The +y half of a split classroom servo housing. Datum: base, under the nose's centre; seam y = 0, x toward the horn, z up. Millimetres.

- Other half: bores 5.35 × 1 deep at x −5.5, z 15.7, and 1.65 × 2.3 deep at x −10.2, z 10.3. A 2.5 × 10 screw passes the first, head at y −2.6.
- Hexagonal peg: 4.0 across flats, 5.5 high, at x −3.1, y 8, points along y; 41 N pull.
- Two plates, 1.6 thick, at x 10.2 and 20.4: tenons 3.8 high at z 6.25 and 18.25, ending at y 12.1; 10 N each.
- Connector board: 1.0 thick, underside z 1.5, side notch 6.12 wide at x −3.1; 22.5 N along x.
- Its plug: x −13.6 to −7, to y 8.2, z 7.95.
- Cover groove: 1.1 × 1.4 deep in face y 10.5; outside z 1.3 to 23.2, x 1 to 26.5.
- 3,000 a year.

Nearly every interface opens toward the seam, so I mould the half in ABS and pull it along y. Plate pockets, cover groove and plug window then need no slide; only the peg socket does. Long walls have 0.5° of draft.

Pockets 1.6 mm deep leave 1.4 mm of the 3 mm wall. They are crosses in a three-by-three grid. In each corner one, six ribs bite 0.04 mm into a tenon and take out play.

In the peg socket, 4.1 mm across flats, three ribs 2.2 mm long grip 0.12 mm tight; their hold at 41 N is to be tested. The block round it is 6.2 mm wide, 0.08 mm tight in the board's notch, and takes the plugging force. Its collar holds the board on two rails and stops 0.15 mm behind the plug.

A 5.2 mm spigot and a 1.5 mm pin enter the other half's bores. The screw cuts its thread in a 2.0 mm pilot.

The part in CadQuery (millimetres):

```python
"""Far shell."""

import math
import cadquery as cq

DRAFT = 0.5  # degrees, on the long moulded walls; shallow pockets and seats have none
SLOPE = math.tan(math.radians(DRAFT))
LEAD_IN, ROOT_R = 0.3, 0.3
RIB_PRESS = 0.08
CRUSH_R = 0.5
NOSE_R, SHELL_H, SHELL_END = 13.5, 24.5, 27.8
WALL_Y = 10.5  # inner face of the side walls
CORNER_R, EDGE_R, OPENING_R = 3.0, 1.0, 0.8
NOSE_WALL, FLOOR_T, DECK_T = 2.2, 1.35, 1.9
GROOVE_LIP, GROOVE_W, GROOVE_DEPTH, GROOVE_START = 1.2, 1.1, 1.4, 1.0  # takes the clear cover of the kit's other modules
POCKET_X, POCKET_Z, POCKET_DX, POCKET_DZ = 15.3, SHELL_H / 2, 5.1, 6.0  # middle and pitches of the 3 x 3 cross pockets
POCKET_L, POCKET_W, POCKET_DEPTH, POCKET_LEAD_IN = 4.1, 1.9, 1.6, 0.2
EJECTOR_PADS, EJECTOR_DEPTH = ((3.4, 19.4, 4.2), (23.9, 15.1, 2.4)), 0.05  # x, z, diameter
EJECTOR_D, EJECTOR_DZ = 2.4, 17.0  # four more, above and below the pockets
SLIT_Y, SLIT_H = 7.7, 0.6
WINDOW_Y, WINDOW_TOP = 8.45, 8.2
BOSS_X = -5.5
BOSS_Z = 15.7
BOSS_D = 5.2
SPIGOT_L = 1.0
SHELL_PILOT_D = 2.0
SHELL_PILOT_END = 9.5
DOWEL_X, DOWEL_Z, DOWEL_D, DOWEL_L, DOWEL_BOSS_D = -10.2, 10.3, 1.5, 1.8, 3.4
MOULD_PLAY = 0.15
PEG_AF, PEG_PITCH, PEG_PLAY = 4.0, 16.0, 0.1
PEG_RIBS, PEG_RIB_L, PEG_PRESS = 3, 2.2, 0.12  # the interference is across the ribs
SOCKET_X, SOCKET_H, SOCKET_ROOF = -3.1, 6.0, 1.1
BLOCK_W, BLOCK_R, COLLAR_H = 6.2, 0.8, 2.0  # the block round each socket, and its collar over the connector board
COLLAR_RIB_Y, COLLAR_RIB_PITCH = 7.0, 6.4
NOSE_BOARD_T = 1.0
NOSE_BOARD_Z = FLOOR_T + MOULD_PLAY
NOSE_BOARD_TOP = NOSE_BOARD_Z + NOSE_BOARD_T
RAIL_XS = (-9.2, -0.6)
SATA_X = -13.6
SATA_L = 6.6
COLLAR_W = 2 * (SOCKET_X - SATA_X - SATA_L - MOULD_PLAY)  # the collars stand just behind the plug's housing, as its stop in an overload
PLATE_T = 1.6
TENON_W = 3.8
TENON_RIB_PITCH = 3.0


def crush_rib(length):
    """A round rib along z from its tapered nose. It is sunk in a wall, and its crest stands CRUSH_R off its axis."""
    return cq.Workplane().circle(CRUSH_R).extrude(length).faces("<Z").edges().chamfer(LEAD_IN)


def crush_ribs(places, length):
    """A crush rib at each point of a workplane."""
    rib = crush_rib(length).val()
    return places.eachpoint(lambda loc: rib.moved(loc), True)


def across(y):
    """The plane at y with the module's x and z as its axes; positive amounts go toward -y."""
    return cq.Workplane("XZ", origin=(0, y, 0))


def along_y(x, y, z):
    """A place whose z points along the module's y, toward the far wall."""
    return cq.Workplane(cq.Plane(origin=(x, y, z), xDir=(1, 0, 0), normal=(0, 1, 0)))


def cone_along_y(x, y, z, r1, r2, length):
    """A cone from y toward the far wall."""
    return cq.Workplane(obj=cq.Solid.makeCone(r1, r2, length, cq.Vector(x, y, z), cq.Vector(0, 1, 0)))


def nose_core(radius):
    """A full-height cylinder about the axis of the nose."""
    return cq.Workplane().circle(radius).extrude(SHELL_H)


def cross_boss(x, z, d):
    """A boss from the seam into the far wall of the nose, which widens toward its root."""
    boss = cone_along_y(x, 0, z, d / 2, d / 2 + NOSE_R * SLOPE, NOSE_R)
    return boss.intersect(nose_core(NOSE_R - NOSE_WALL / 2))


def block_plan(width=BLOCK_W):
    """The block round the far socket, from above: pointed like the hexagon, and running on into the wall."""
    slant = math.tan(math.radians(30))
    tip = PEG_PITCH / 2 - BLOCK_W * slant
    shoulder = tip + width / 2 * slant
    return (
        cq.Sketch()
        .polygon([(0, tip), (width / 2, shoulder), (width / 2, NOSE_R), (-width / 2, NOSE_R), (-width / 2, shoulder), (0, tip)])
        .vertices("not >Y")
        .fillet(BLOCK_R)
    )


def socket_block():
    """It holds the socket and fills a notch of the connector board; ribs under its collar press that board onto its rails."""
    top, collar_z = SOCKET_H + SOCKET_ROOF, NOSE_BOARD_TOP + MOULD_PLAY
    under_roof = (
        cq.Workplane("YZ", origin=(-NOSE_R, 0, 0))
        .polyline([(0, 0), (2 * NOSE_R, 0), (2 * NOSE_R, top + (2 * NOSE_R - PEG_PITCH / 2) * SLOPE), (0, top - PEG_PITCH / 2 * SLOPE)])
        .close()
        .extrude(2 * NOSE_R)
    )
    block = cq.Workplane(origin=(SOCKET_X, 0, FLOOR_T / 2)).placeSketch(block_plan()).extrude(top).intersect(under_roof)
    collar = cq.Workplane(origin=(SOCKET_X, 0, collar_z)).placeSketch(block_plan(COLLAR_W)).extrude(COLLAR_H)
    places = along_y(SOCKET_X, COLLAR_RIB_Y, NOSE_BOARD_TOP - RIB_PRESS / 2 + CRUSH_R).rarray(COLLAR_RIB_PITCH, 1, 2, 1)
    return block.union(collar).union(crush_ribs(places, NOSE_R / 2)).intersect(nose_core(NOSE_R - NOSE_WALL / 2))


def peg_socket():
    """The room for the far peg, with its lead-in and the ribs that grip the peg."""
    flat = (PEG_AF + PEG_PLAY) / 2
    mouth = cq.Workplane().polygon(6, 2 * (flat + LEAD_IN), circumscribed=True).extrude(2 * LEAD_IN, taper=45)
    room = cq.Workplane().polygon(6, 2 * flat, circumscribed=True).extrude(SOCKET_H).union(mouth)
    places = cq.Workplane(origin=(0, 0, SOCKET_H - PEG_RIB_L)).polarArray((PEG_AF - PEG_PRESS) / 2 + CRUSH_R, 0, 360, PEG_RIBS)
    return room.cut(crush_ribs(places, SOCKET_H)).translate((SOCKET_X, PEG_PITCH / 2, 0))


def shell_form():
    """The outside of the far half, before it is hollowed. Top, bottom and end lean in from the seam."""
    side = (
        cq.Workplane("ZX")
        .moveTo(0, -2 * NOSE_R)
        .lineTo(SHELL_H, -2 * NOSE_R)
        .lineTo(SHELL_H, SHELL_END - CORNER_R)
        .tangentArcPoint((-CORNER_R, CORNER_R))
        .lineTo(CORNER_R, SHELL_END)
        .tangentArcPoint((-CORNER_R, -CORNER_R))
        .close()
        .extrude(NOSE_R + 1, taper=DRAFT)
    )
    plan = (
        cq.Workplane(origin=(0, 0, -1))
        .moveTo(0, -NOSE_R)
        .lineTo(SHELL_END + 1, -NOSE_R)
        .lineTo(SHELL_END + 1, NOSE_R)
        .lineTo(0, NOSE_R)
        .threePointArc((-NOSE_R, 0), (0, -NOSE_R))
        .close()
        .extrude(SHELL_H + 2)
    )
    # the rim of the far wall and both arcs of the nose
    return (
        side.intersect(plan)
        .edges()
        .filter(lambda e: (e.Center().x > 1 and e.Center().y > NOSE_R - 0.01) or (e.Center().x < -1 and e.Center().y > 1))
        .fillet(EDGE_R)
    )


def shell_half():
    """What both halves share, drawn as the far one."""
    rise = WALL_Y * SLOPE
    room = (
        cq.Workplane("YZ", origin=(-NOSE_R, 0, 0))
        .polyline([(0, FLOOR_T), (WALL_Y, FLOOR_T + rise), (WALL_Y, SHELL_H - DECK_T - rise), (0, SHELL_H - DECK_T)])
        .close()
        .extrude(2 * NOSE_R)
        .intersect(nose_core(NOSE_R - NOSE_WALL))
        .edges()
        .filter(lambda e: e.Center().y > 1 and e.BoundingBox().zlen < 1)
        .fillet(ROOT_R)
    )
    opening = (
        cq.Workplane()
        .polyline([(0, 0), (SHELL_END + 1, 0), (SHELL_END + 1, WALL_Y), (rise, WALL_Y)])
        .close()
        .extrude(SHELL_H)
        .edges(cq.selectors.NearestToPointSelector((rise, WALL_Y, SHELL_H / 2)))
        .fillet(OPENING_R)
    )
    half = shell_form().cut(room).cut(opening)

    # window for the plug, and the slit under the top edge
    window = (
        cq.Workplane("YZ", origin=(BOSS_X - 1, 0, 0))
        .polyline([(0, FLOOR_T), (WINDOW_Y, FLOOR_T + WINDOW_Y * SLOPE), (WINDOW_Y, WINDOW_TOP - WINDOW_Y * SLOPE), (0, WINDOW_TOP)])
        .close()
        .extrude(-NOSE_R)
    )
    top, lean = SHELL_H - DECK_T, SLIT_Y * SLOPE
    slit = (
        cq.Workplane("YZ", origin=(BOSS_X - 1, 0, 0))
        .polyline([(0, top - SLIT_H - lean), (SLIT_Y, top - SLIT_H), (SLIT_Y, top - lean), (0, top)])
        .close()
        .extrude(-NOSE_R)
        .edges("|X and >Y")
        .fillet(SLIT_H / 3)
    )
    half = half.cut(window).cut(slit)

    # cover groove and cross pockets
    def cover(inset):
        outline = (
            cq.Sketch()
            .rect(2 * (SHELL_END - rise - inset), SHELL_H - 2 * (rise + inset))
            .vertices()
            .fillet(CORNER_R - inset)
        )
        return cq.Workplane("XZ", origin=(0, WALL_Y, SHELL_H / 2)).placeSketch(outline).extrude(-GROOVE_DEPTH)

    groove_range = cq.Workplane().box(SHELL_END, NOSE_R, SHELL_H, centered=False).translate((GROOVE_START, 0, 0))
    half = half.cut(cover(GROOVE_LIP).cut(cover(GROOVE_LIP + GROOVE_W)).intersect(groove_range))

    pocket_plane = cq.Workplane("XZ", origin=(POCKET_X, WALL_Y, POCKET_Z))
    bars = pocket_plane.rarray(POCKET_DX, POCKET_DZ, 3, 3).rect(POCKET_L, POCKET_W).extrude(-POCKET_DEPTH)
    posts = (
        cq.Workplane("XZ", origin=(POCKET_X, WALL_Y, POCKET_Z))
        .rarray(POCKET_DX, POCKET_DZ, 3, 3)
        .rect(POCKET_W, POCKET_L)
        .extrude(-POCKET_DEPTH)
    )
    half = (
        half.cut(bars.union(posts))
        .edges(
            cq.selectors.BoxSelector(
                (POCKET_X - 1.5 * POCKET_DX, WALL_Y - 0.1, POCKET_Z - 1.5 * POCKET_DZ),
                (POCKET_X + 1.5 * POCKET_DX, WALL_Y + 0.1, POCKET_Z + 1.5 * POCKET_DZ),
            )
        )
        .chamfer(POCKET_LEAD_IN)
    )

    # six crush ribs in each corner pocket grip a plate's tenon
    grip_x = (PLATE_T - RIB_PRESS) / 2 + CRUSH_R
    grip_z = (TENON_W - RIB_PRESS) / 2 + CRUSH_R
    grips = [(x, z) for x in (-grip_x, grip_x) for z in (-TENON_RIB_PITCH / 2, TENON_RIB_PITCH / 2)]
    grips += [(0, -grip_z), (0, grip_z)]
    places = along_y(POCKET_X, WALL_Y + POCKET_LEAD_IN, POCKET_Z).pushPoints(
        [(px + x, pz + z) for px in (-POCKET_DX, POCKET_DX) for pz in (-POCKET_DZ, POCKET_DZ) for x, z in grips]
    )
    half = half.union(crush_ribs(places, POCKET_DEPTH))

    for x, z, d in EJECTOR_PADS:
        half = half.cut(across(WALL_Y).moveTo(x, z).circle(d / 2).extrude(-EJECTOR_DEPTH))
    half = half.cut(
        cq.Workplane("XZ", origin=(POCKET_X, WALL_Y, POCKET_Z))
        .rarray(POCKET_DX, EJECTOR_DZ, 2, 2)
        .circle(EJECTOR_D / 2)
        .extrude(-EJECTOR_DEPTH)
    )

    # rails of the connector board, and the socket for the kit's peg
    rails = along_y(0, 0, NOSE_BOARD_Z - CRUSH_R).pushPoints([(x, 0) for x in RAIL_XS])
    return (
        half.union(crush_ribs(rails, WINDOW_Y + LEAD_IN))
        .union(socket_block())
        .cut(peg_socket())
        .union(cross_boss(DOWEL_X, DOWEL_Z, DOWEL_BOSS_D))
    )


shell = shell_half().union(cross_boss(BOSS_X, BOSS_Z, BOSS_D))
for x, z, d, length in ((BOSS_X, BOSS_Z, BOSS_D, SPIGOT_L), (DOWEL_X, DOWEL_Z, DOWEL_D, DOWEL_L)):
    shell = shell.union(across(0).moveTo(x, z).circle(d / 2).extrude(length).faces("<Y").edges().chamfer(LEAD_IN))
depth = SPIGOT_L + SHELL_PILOT_END
shell = shell.cut(
    cone_along_y(BOSS_X, -SPIGOT_L, BOSS_Z, SHELL_PILOT_D / 2 + depth * SLOPE / 2, SHELL_PILOT_D / 2 - depth * SLOPE / 2, depth)
).cut(cone_along_y(BOSS_X, -SPIGOT_L, BOSS_Z, SHELL_PILOT_D / 2 + LEAD_IN, SHELL_PILOT_D / 2, LEAD_IN))

result = shell
```
